For emptying a toy's coin bank: a drawer that pulls out rearward and closes the bank when it is in. It holds a dozen coins of up to 30 × 3 mm, 200 g in all.

Datum: the bank's floor, its front wall and the middle plane.

The bank is 47.5 mm wide. Guides above the drawer's sides start 31.15 up and reach in to 21.3 from the middle. The opening at the back is 47.5 wide and runs from 0.25 below the floor to 48.75 up. The outer surface there lies 46.5 behind the front wall at 23 up and leans back 6.3°; the door's seat is 1.9 inside it.

A lock turns in the door, square to its face, 38.4 up: shank 9 mm, and inside a cam with a 12 mm wide blade that reaches 13.2 from the axis. It must stop upright (locked) and at 90°.

Yearly need: 100,000.

An open box whose back wall carries on upward as the door makes the drawer one ABS moulding. Both are 47 mm wide, which leaves 0.25 mm a side.

The box is 38 mm high, so its sides run just under the guides and it can't tip when half out. With 1.3 mm walls it holds about 66 cm³; a dozen of the largest coins are 25 cm³. But it is their height that sets its depth: no two fit side by side in about 44 × 41 mm, so a dozen lying flat stack 12 × 3 = 36 mm high. The box is 36.7 mm deep, which keeps them 2 mm below the cam. On the brief's floor it would be only 29.7 mm deep and take nine, and the top ones of a dozen could jam the cam. A coin that leans on the others may still stand out of the box, and needs a shake to lie flat.

For this depth the bank's floor and the lower edge of the opening must lie 7 mm lower than in the brief, whose heights count from its own floor. That is asked of the designer of the head's rear shell, with the opening cut right through the wall down there; the designer of the coin chute is asked to bring the bank's front wall down by 7 mm too. The neck below leaves room for both. The outer surface is flat only to 3 mm below the brief's floor and has rounded away by about 1 mm at the new edge, so the foot of the door follows it with a radius of 17 mm and lies flush to about 0.1 mm. Its wall is still at least 1.2 mm thick there. Inside corners have a 0.8 mm radius, and the lower front edge is chamfered by 0.7 to find its way in.

The door is 1.9 mm thick, leans 6.3° to lie flush, and stops on its seat. Two ribs on its inner face stop the cam: one beside the upright blade, and a lower one on which the blade lies after a quarter turn.

The lock's hole runs level although the lock leans, so that the slide which forms the door's face can form it too. At 9.4 mm it has room for the lean: 1.9 × tan 6.3° = 0.2 mm.

CAD program (build123d, mm):

```python
"""Coin drawer. An open box whose back wall rises to be the bank's door; two ribs on it stop the lock's cam.

y points up and z to the front. The bank's floor lies at y = 173, which is 7 below the brief's, its front wall at z = 0.2 and the middle plane at x = 0.
"""

from math import radians, tan
from build123d import *

DRAFT = 0.7
PLAY = 0.1
CORNER_R, ROOT_R = 0.8, 0.6  # inside corners between walls, and at the roots of ribs
HEAD_WALL = 1.9
FACE_Z = 203
NAPE_DEPTH = 46.3
NAPE_LEAN = 6.3
NAPE_ROUND, ROUND_AXIS = 17, (178.9, 16.9)  # the round below the flat of the head's back, and its axis: height and depth
DRAWER_HALF, DRAWER_LOW, DRAWER_TOP, DOOR_TOP, DRAWER_FRONT, DRAWER_WALL = 23.5, 173, 211, 228.5, -0.3, 1.3  # deep enough for a stack of twelve 3 mm coins
LOCK_Z = 218.5
LOCK_SHANK = 9
CAM_HUB = 12
CAM_REACH = 13.2


def slope(angle):
    return tan(radians(angle))


def level(z):
    return Plane.XY.offset(z)


def cone(at, d, z0, z1, draft=DRAFT):
    """A round body that is d across at z1 and widens toward z0."""
    foot, high = Plane((*at, z0), z_dir=(0, 0, z1 - z0)), abs(z1 - z0)
    return Solid.make_cone(d / 2 + high * slope(draft), d / 2, high, foot) if draft else Solid.make_cylinder(d / 2, high, foot)


def block(x0, x1, y0, y1, z0, z1):
    (x0, x1), (y0, y1), (z0, z1) = sorted((x0, x1)), sorted((y0, y1)), sorted((z0, z1))
    return Solid.make_box(x1 - x0, y1 - y0, z1 - z0, Plane((x0, y0, z0)))


def drafted(sketch, root, tip, draft=DRAFT, mode=Mode.ADD):
    """Extrudes a sketch from the height root to the height tip, toward which it narrows."""
    bodies = []
    for face in (level(root) * sketch).faces():
        if draft:
            rim = face.outer_wire()
            narrow = rim.offset_2d(-abs(tip - root) * slope(draft), kind=Kind.INTERSECTION)
            bodies.append(Solid.make_loft([rim, Pos(0, 0, tip - root) * narrow], ruled=True))
        else:
            bodies.append(Solid.extrude(face, (0, 0, tip - root)))
    if mode != Mode.PRIVATE:
        add(bodies, mode=mode)
    return bodies[0]


def panel(x0, x1, y0, y1, r=0):
    with BuildSketch() as s:
        with Locations(((x0 + x1) / 2, (y0 + y1) / 2)):
            RectangleRounded(abs(x1 - x0), abs(y1 - y0), r) if r else Rectangle(abs(x1 - x0), abs(y1 - y0))
    return s.sketch


def inside_corners(body, edges=None):
    """Those of the body's edges at which two faces meet in a sharp inside corner."""
    edges, first, corners = set(body.edges() if edges is None else edges), {}, ShapeList()
    for face in body.faces():
        for edge in (e for e in face.edges() if e in edges):
            normal = face.normal_at(edge @ 0.5)
            if first.setdefault(edge, normal).cross(normal).dot(edge % 0.5) > 0.5:
                corners.append(edge)
    return corners


NAPE = Pos(0, FACE_Z, -NAPE_DEPTH) * Rot(-NAPE_LEAN, 0, 0) * Pos(0, -FACE_Z)


def drawer_box(inset, back):
    """The drawer's box, which opens upward."""
    shape = panel(inset - DRAWER_HALF, DRAWER_HALF - inset, inset - DRAWER_FRONT, back)
    return Rot(-90, 0, 0) * drafted(shape, DRAWER_TOP, DRAWER_LOW + inset, mode=Mode.PRIVATE)


def nape_slab(outer, inner):
    return NAPE * block(-60, 60, 0, 300, outer, inner)


def foot_waste():
    """What lies outside the round of the head's back, at the foot of the door."""
    within = Solid.make_cylinder(NAPE_ROUND, 120, Plane((-60, *ROUND_AXIS), x_dir=(0, 0, 1), z_dir=(1, 0, 0)))
    return NAPE * (block(-50, 50, DRAWER_LOW - 3, ROUND_AXIS[0], -20, 5) - within)


def drawer_room():
    return drawer_box(DRAWER_WALL, NAPE_DEPTH + 12) - nape_slab(-20, HEAD_WALL)


def lock_hole():
    middle = (NAPE * Pos(0, LOCK_Z, HEAD_WALL / 2)).position
    return cone((0, middle.Y), LOCK_SHANK + 4 * PLAY, middle.Z - 2, middle.Z + 1.6)


def cam_stops():
    """Two ribs on a patch of the drawer's door."""
    with BuildPart() as p:
        add(block(-CAM_HUB, CAM_HUB, DRAWER_LOW + 0.5, DOOR_TOP - 1, 0.5, HEAD_WALL))
        for x, top in ((CAM_HUB / 2 + 0.78, DOOR_TOP - 2), (CAM_HUB / 2 - CAM_REACH, LOCK_Z - CAM_HUB / 2 - 0.05)):
            add(Rot(-90, 0, 0) * drafted(panel(x - 1, x + 1, -HEAD_WALL - 2.4, -0.5), DRAWER_LOW + 0.5, top, 0.55, Mode.PRIVATE))
        fillet(inside_corners(p.part).sort_by(SortBy.LENGTH)[-4:], ROOT_R)
    return p.part


with BuildPart() as p:
    box = drawer_box(0, NAPE_DEPTH + 8)
    add(box.chamfer(0.7, None, box.faces().sort_by(Axis.Y)[0].edges().sort_by(Axis.Z)[-1:]))
    door = drafted(panel(-DRAWER_HALF, DRAWER_HALF, NAPE_DEPTH - 8, NAPE_DEPTH + 8), DRAWER_TOP, DOOR_TOP, mode=Mode.PRIVATE)
    add((Rot(-90, 0, 0) * door) & nape_slab(0, HEAD_WALL))
    add([drawer_room(), nape_slab(-20, 0)], mode=Mode.SUBTRACT)
    fillet(inside_corners(p.part).filter_by_position(Axis.Y, DRAWER_LOW, DRAWER_TOP - 1), CORNER_R)
    add(NAPE * cam_stops())
    add([foot_waste(), lock_hole()], mode=Mode.SUBTRACT)

result = p.part
```
